Terminals arrive joined by brass links 2.8 mm long, 1.8 wide and 0.3 thick, dished so that their edges reach 0.56 above the strip floor. Design the punch that parts them in a press applicator and leaves at most 0.5 mm of tab on each. Dimensions in mm from the strip floor, at the bottom of the stroke:
- Shear plates: a slot 2.08 × 13.2, its top level with the floor.
- Slug chute in that slot: its floor slopes 35 degrees down to the left from a ridge 2.8 to 3.4 right of centre and 2.8 down. Right of the ridge the slot is deep.
- Strip: 4.6 wide.
- Ram: an upright seat 21 wide, with two M4 threads 8 apart, 21.5 up; a flat underside above it, 26.5 up.

The cut takes about 2 × 1.8 × 0.3 × 300 MPa = 320 N. The ram may overrun by 0.6. Up to 120 strokes a minute; 600 punches a year.

A 2 mm thick punch takes a slug out of the 2.8 mm link and leaves 0.4 mm on each terminal, inside the 0.5 mm limit. It has only 0.04 mm to each shear plate, so it must be guided before it cuts.

Two legs do that. They stand 7.6 mm apart, pass the strip with 1.5 mm a side and reach 5 mm below the strip floor. When the edge meets the link they are already 3.4 mm deep in the slot. Their last 1.5 mm is tapered by 0.3 mm on each face to find the way in.

The edge between them slopes 15 degrees down to each side, so the cut starts at the link's edges and runs inward. It stays 0.5 mm above the chute's ridge even at overrun.

The 16 mm wide head butts against the ram's underside, which takes the thrust; the screws only hold it. D2 plate, hardened, ground and wire-cut, keeps the edge sharp.

The model, in FreeCAD:

```python
"""Punch. Its tapered legs pilot it between the shear plates; the edge between them is bevelled 15 degrees to each side.
Heights count from the press bed; the strip floor is at 37."""

import FreeCAD as App
import Part
from FreeCAD import Vector
from math import radians, sin, tan

CLEAR = {3: 3.4, 4: 4.5, 5: 5.5, 6: 6.6}
RAM_BOTTOM = 63.5
TONGUE_Z = 53.5
BLADE_W = 16
PUNCH_T = 2
PUNCH_W = 13
PILOT_X = 3.8
PILOT_Z = 32
PILOT_LEAD = (0.3, 1.5)
PUNCH_SCREWS = [(x, 58.5) for x in (-4, 4)]
STRIP_Z = 37
Y = Vector(0, 1, 0)


def outline(*corners):
    """A polygon face in the XZ plane; a third number rounds that corner."""
    points = [Vector(c[0], 0, c[1]) for c in corners]
    bends = []
    for i, (c, p) in enumerate(zip(corners, points)):
        if len(c) < 3:
            bends.append((p,))
            continue
        r = c[2]
        a = (points[i - 1] - p).normalize()
        b = (points[(i + 1) % len(points)] - p).normalize()
        angle = a.getAngle(b) / 2
        middle = p + (a + b).normalize() * (r / sin(angle) - r)
        bends.append((p + a * (r / tan(angle)), middle, p + b * (r / tan(angle))))
    edges = []
    for i, bend in enumerate(bends):
        edges.append(Part.LineSegment(bends[i - 1][-1], bend[0]).toShape())
        if len(bend) == 3:
            edges.append(Part.Arc(*bend).toShape())
    return Part.Face(Part.Wire(edges))


def mirrored(half):
    return half + [(-c[0], *c[1:]) for c in reversed(half) if c[0]]


half, edge, (taper, lead) = BLADE_W / 2, STRIP_Z - 0.8, PILOT_LEAD
profile = outline(*mirrored([(0, edge), (PILOT_X, edge - PILOT_X * tan(radians(15)), 0.3), (PILOT_X, PILOT_Z, 1.2), (PUNCH_W / 2, PILOT_Z, 1.2),
                             (PUNCH_W / 2, TONGUE_Z - 5, 3), (half, TONGUE_Z - 2), (half, RAM_BOTTOM, 0.5)]))
punch = profile.extrude(Y * PUNCH_T)

cuts = []
for face_y, taper_y in ((0, taper), (PUNCH_T, PUNCH_T - taper)):
    wedge = Part.makePolygon([Vector(-half, face_y, PILOT_Z), Vector(-half, taper_y, PILOT_Z),
                              Vector(-half, face_y, PILOT_Z + lead), Vector(-half, face_y, PILOT_Z)])
    cuts.append(Part.Face(wedge).extrude(Vector(BLADE_W, 0, 0)))
for x, z in PUNCH_SCREWS:
    cuts.append(Part.makeCylinder(CLEAR[4] / 2, PUNCH_T, Vector(x, 0, z), Y))

result = punch.cut(cuts)
Part.show(result)
```
